- Job: a raised step along the middle of a welding robot's floor track, for fitters who work between its beams.
- Datum: the track's centreline and the top of its cross members.
- Support: in each 2,100 mm track module, three steel cross members 150 mm wide with 10 mm top walls, at −700, 0 and +700 mm from the module's middle. Each has two M8 threads in its top, at −262.5 and +52.5 mm from the track's centreline.
- Sideways room: from a beam at −350 mm to a cable trough at +84 mm.
- Headroom: equipment under the carriage passes 239 mm above the cross members.
- Load: a 100 kg person standing anywhere on it.
- One fitter must be able to lift it out.
- Dry hall with grinding dust and weld spatter.
- 280 a year, one a module, end to end.

One fitter has to lift a 2.1 m step, so I bend it from 3 mm 5052-H32 sheet. It weighs about 10 kg; the same shape in steel would be near 29. A top-hat section, 120 mm high inside with a 260 mm tread, gets its stiffness from its two walls.

A 1 kN foot in the middle of the tread, carried by a 300 mm strip with free edges, gives 1,000 × 260 / 4 / 450 = 144 MPa. That is below the alloy's yield of about 190. At the free ends less sheet shares the load, so a foot there is to be tested.

The 45 mm feet bring the width to 350 mm, inside the 434 available. Four 9 mm holes take M8 screws into the two outer cross members; the middle one only supports. The length of 2,096 mm leaves 4 mm between neighbours. The sheet is laser cut with its holes, then takes four bends of 4 mm inside radius.

Grinding dust makes bare sheet slippery, so two self-adhesive anti-slip strips with mineral grit, each 100 mm wide, run along the whole length of the tread. They are laid after bending, on degreased metal. The flat of the tread is 252 mm wide; spaced evenly, the strips leave bare bands of about 17 mm, too narrow for a sole. At about 1 mm thick they bring the top to 124 mm, well below the equipment that passes at 239. Spatter and shoes wear the grit, so worn strips are to be replaced.

CAD program (FreeCAD, mm):

```python
"""Tread plate. The origin is the middle of the step, level with the top of the cross members; it lies at -105 mm from the track's centreline."""

import FreeCAD as App
import Part
from FreeCAD import Vector

CLEAR = {3: 3.4, 4: 4.5, 5: 5.5, 6: 6.6, 8: 9, 10: 11, 12: 13.5, 16: 17.5, 20: 22, 24: 25}  # ISO 273
MODULE = 2100
SLEEPER_PITCH = 700
TREAD_W = 260  # two anti-slip strips, 100 wide, are laid along its top after bending
TREAD_H = 120
TREAD_FOOT = 45
TREAD_T = 3


def row(pitch, count):
    return [(k - (count - 1) / 2) * pitch for k in range(count)]


def corners(at, size):
    return [at + Vector(x, y, 0) for x in row(size[0], 2) for y in row(size[1], 2)]


def drill(shape, places, d, depth):
    return shape.cut([Part.makeCylinder(d / 2, depth, p - Vector(0, 0, depth)) for p in places])


def folded(path, t, radius, width):
    """A bent sheet with its section in the YZ plane: the metal lies to the left of the path."""
    points = [Vector(0, y, z) for y, z in path]
    ways = [(b - a).normalize() for a, b in zip(points, points[1:])]
    normals = [Vector(0, -w.z, w.y) for w in ways]
    far = [p + (a + b) * (t / (1 + a.dot(b))) for p, a, b in zip(points, normals[:1] + normals, normals + normals[-1:])]
    face = Part.Face(Part.makePolygon(points + far[::-1] + points[:1]))
    face.translate(Vector(-width / 2, 0, 0))
    sheet = face.extrude(Vector(width, 0, 0))

    inside, outside = [], []
    for near, other, a, b in zip(points[1:], far[1:], ways, ways[1:]):
        left = a.cross(b).x > 0
        inside.append(other if left else near)
        outside.append(near if left else other)
    for r, bends in ((radius, inside), (radius + t, outside)):
        # the edges along the bends have their middles at x = 0
        edges = [e for e in sheet.Edges if any(e.CenterOfMass.distanceToPoint(p) < 0.001 for p in bends)]
        sheet = sheet.makeFillet(r, edges)
    return sheet


TREAD_HOLES = corners(Vector(0, 0, TREAD_T), (2 * SLEEPER_PITCH, TREAD_W + TREAD_FOOT + 10))
TREAD_PATH = [(-TREAD_W / 2 - TREAD_FOOT, 0), (-TREAD_W / 2, 0), (-TREAD_W / 2, TREAD_H), (TREAD_W / 2, TREAD_H), (TREAD_W / 2, 0), (TREAD_W / 2 + TREAD_FOOT, 0)]
d = CLEAR[8]

sheet = folded(TREAD_PATH, TREAD_T, 4, MODULE - 4)
result = drill(sheet, TREAD_HOLES, d, TREAD_T)
Part.show(result)
```
